Each controller has two thumb keys in its back, one to raise the pump's speed and one to lower it, so 20,000 are needed a year. The datum is the plane where the key bears on the inside of the rear wall, 2.4 mm in from the outer face. The wall's opening is 19.3 mm long and 6.45 mm wide, narrowing to 6.25 mm at its ends; the wall splits across the middle of that length, and the part is laid in before the second half closes. Inside, there is 22 mm of room along the key, and the two keys are 9.8 mm apart. A tactile switch waits 1.1 mm behind the datum on the key's centre, with a 2 mm button, 0.25 mm of travel and 4 N. Gloved thumbs must find the keys and tell them apart, and they are wiped with ethanol.

The key must move freely, stay in and show its direction. It is an ABS moulding, 19 x 6 mm, which leaves at least 0.1 mm to the opening on every side. It stands 2.7 mm out of the wall, enough to feel through a glove.

A flange 1 mm wide and 1 mm thick runs all round behind the wall and keeps the key from falling out. Its back is 0.1 mm off the switch's button, so the switch is never held down; a press moves the key 0.35 mm in all.

To keep the walls even, two pockets hollow the key from behind, leaving 1.4 mm under the top. The 1.8 mm bridge between them lies on the centre and pushes the button. An arrow 0.25 mm deep marks the top. The key is symmetrical otherwise, so the same part turned round serves for the other direction, and one mould is enough.

CAD program (CadQuery, mm):

```python
"""Key. z points out of the rear face; z = 0 bears on the inside of the wall."""

from math import radians, tan
import cadquery as cq

WALL = 2
DRAFT = 2
REAR = -63.5
KEY_W = 6
KEY_L = 19
KEY_PROUD = 2.7
KEY_RIM = 1
KEY_FLANGE = 1
KEY_SEAT = REAR + WALL + (KEY_L / 2 + KEY_RIM) * tan(radians(DRAFT))

top = KEY_SEAT - REAR + KEY_PROUD
key = (
    cq.Workplane("XY")
    .placeSketch(cq.Sketch().rect(KEY_W, KEY_L).vertices().fillet(0.8))
    .extrude(top, taper=1)
    .faces(">Z")
    .edges()
    .fillet(0.4)
)
flange = (
    cq.Workplane("XY")
    .rect(KEY_W + 2 * KEY_RIM, KEY_L + 2 * KEY_RIM)
    .extrude(-KEY_FLANGE)
    .edges("|Z")
    .fillet(KEY_RIM)
)
pockets = (
    cq.Workplane("XY")
    .workplane(offset=-KEY_FLANGE)
    .pushPoints([(0, -(KEY_L / 2 - 0.2) / 2), (0, (KEY_L / 2 - 0.2) / 2)])
    .rect(KEY_W - 2.6, KEY_L / 2 - 2)
    .extrude(top + KEY_FLANGE - 1.4, taper=1)
)
arrow = (
    cq.Workplane("XY")
    .workplane(offset=top)
    .polyline([(-1.8, -3), (1.8, 0), (-1.8, 3)])
    .close()
    .extrude(-0.25)
)

result = key.union(flange).cut(pockets).cut(arrow)
```
